- Locks a sleeve that carries the worm of a dividing head, in mesh or out of it. The user does this often, with bare fingers.
- Sleeve: steel C45, blackened and not hardened, 44 mm across. The screw presses on it radially.
- Housing: an M8 thread runs 15 mm from the sleeve's surface to the face of a boss.
- Cross bar: a steel dowel 4 mm thick and 45 mm long. Fingers need at least 12 mm between it and the boss.
- Load: the worm's teeth try to turn the sleeve with 890 N × tan 20° × 4 mm = 1.3 N m.
- Yearly need: 600. Chips and coolant reach it.

The screw has to hold 1.3 N m by friction, at its tip and at the wall opposite. At friction 0.1 that takes 1,300 / (2 × 0.1 × 22) = 295 N. An M8 screw gives this for about 0.5 N m, or some 10 N at each end of the 45 mm bar, so fingers are enough.

It is turned from free-cutting bar and blackened. Left soft, it is normally the softer of the two steels, so the tip takes most of the wear and the C45 sleeve little. The tip is a plain 6 mm, smaller than the 6.6 mm core of the housing's thread, so the screw still comes out if the tip spreads.

There are 18 mm under the head for 15 mm of housing. The remaining 3 mm make sure that the tip clamps and not the head, and allow for wear. The bar is pressed through the 14 mm head 31 mm from the tip, which leaves 14 mm for the fingers.

CAD program (build123d, mm):

```python
"""T-screw."""

from build123d import *

GRIP = 0.03
EDGE = 0.5
COARSE = {4: 0.7, 5: 0.8, 6: 1, 8: 1.25, 10: 1.5, 12: 1.75}


def up(z):
    return Pos(0, 0, z)


def radial(angle, aside, z):
    """A frame whose z axis lies across the piece's, at that angle and so far beside it."""
    return Rot(0, 0, angle) * Pos(0, aside, z) * Rot(0, 90, 0)


def steps(z, *lands, bore=False, edge=EDGE):
    """The outline (r, z) of a shaft or bore from z upward, edges broken. A land is (d, end) or a cone (d, d, end)."""
    air = 1000 if bore else 0
    corners, outline = [Vector(air, z)], []
    for *d, end in lands:
        corners += [p for p in (Vector(d[0] / 2, z), Vector(d[-1] / 2, end)) if p != corners[-1]]
        z = end
    corners.append(Vector(air, z))
    for a, b, c in zip(corners, corners[1:], corners[2:]):
        u, v = (b - a).normalized(), (c - b).normalized()
        outline += [b - u * edge, b + v * edge] if u.cross(v).Z * (-1 if bore else 1) > 0.9 else [b]
    return [(round(p.X, 4), round(p.Y, 4)) for p in outline]


T_SCREW_L = 18
T_SCREW, T_BAR = steps(0, (6, 3), (6, 8, 4), (8, T_SCREW_L), (14, 40), edge=0.8), (4, 45, 31)


def turned(outside, bore=None, mode=Mode.ADD, at=(0, 0)):
    with BuildSketch(Plane.XZ) as half:
        Polygon(*outside, *(bore or [(0, outside[0][1]), (0, outside[-1][1])])[::-1], align=None)
    revolve(Pos(*at) * half.sketch, Pos(*at).z_axis, mode=mode)


def groove(d, z0, z1, at=(0, 0)):
    turned([(d, z0), (d, z1)], [(d / 2, z0), (d / 2, z1)], Mode.SUBTRACT, at)


def rod(d, z0, z1, *places, mode=Mode.ADD):
    with Locations(*places or [(0, 0)]), Locations(up((z0 + z1) / 2)):
        Cylinder(d / 2, abs(z1 - z0), mode=mode)


def hole(d, z0, z1, *places):
    rod(d, z0, z1, *places, mode=Mode.SUBTRACT)


def relief(d, z, way=-1, pitch=None):
    """The groove in which a thread ends at the shoulder z."""
    pitch = pitch or COARSE[d]
    return (round(d - 1.4 * pitch, 1), *sorted((z, z + way * 2 * pitch)))


with BuildPart() as part:
    turned(T_SCREW)
    groove(*relief(8, T_SCREW_L))
    hole(T_BAR[0] - GRIP, -10, 10, radial(0, 0, T_BAR[2]))

result = part.part
```
